Three drives stand side by side in a robot's pelvis. A sheet frame joins them at the back only, and a hard turn of one hip would bend it. Their fronts need a connection.

- All seats lie in one plane on the underside. Screw holes for 2 mm screws lie on one line across the robot, 8.5 and 13.7 mm either side of the middle.
- The outer two lie in slots 4.4 mm wide, whose closed ends are 15.9 mm from the middle.
- The hip brackets sweep 2.6 mm below the seats. Screw heads are 0.9 mm high and 3.8 mm across.
- A hip drive stalls at 1.37 N m about its vertical axis. The frame's web runs 43 mm behind the holes.
- One per robot, 1,000 a year.

Joining the fronts turns a hip's torque into a pull or push across the robot: 1.37 / 0.043 = 32 N. A flat strap does that.

The slots allow 4.2 mm of width, with 0.1 mm on either side, and the round ends stop 0.1 mm short of the slots' ends. A 2.2 mm hole leaves 1 mm of metal on each side. At 1.21 mm thickness that is 2.4 mm² and 13 MPa, far below what 5052-H32 bears.

Strap and screw head together stand 2.1 mm below the seats, so the hip brackets pass with 0.5 mm to spare. Thicker sheet would eat into that gap for no need.

It is laser-cut, as a punch for 1,000 small straps would not pay, and anodised black. It has no bends, and it is symmetrical, so it cannot be fitted the wrong way round.

The part in CadQuery (millimetres):

```python
"""Pelvis tie. It joins the fronts of the three pelvis servos, so that no hip's torque bends the frame's web"""

import cadquery as cq

SHEET = 1.21  # anodised 5052 sheet
CLEAR = 2.2
CORNER_X = 8.5
HIP_X = 22.2
TIE_W, TIE_X = 4.2, HIP_X - CORNER_X  # the strap under the pelvis' front, and its outer holes

result = (
    cq.Workplane("XY")
    .slot2D(2 * TIE_X + TIE_W, TIE_W)
    .extrude(SHEET)
    .pushPoints([(CORNER_X, 0), (TIE_X, 0), (-TIE_X, 0), (-CORNER_X, 0)])
    .circle(CLEAR / 2)
    .cutThruAll()
)
```
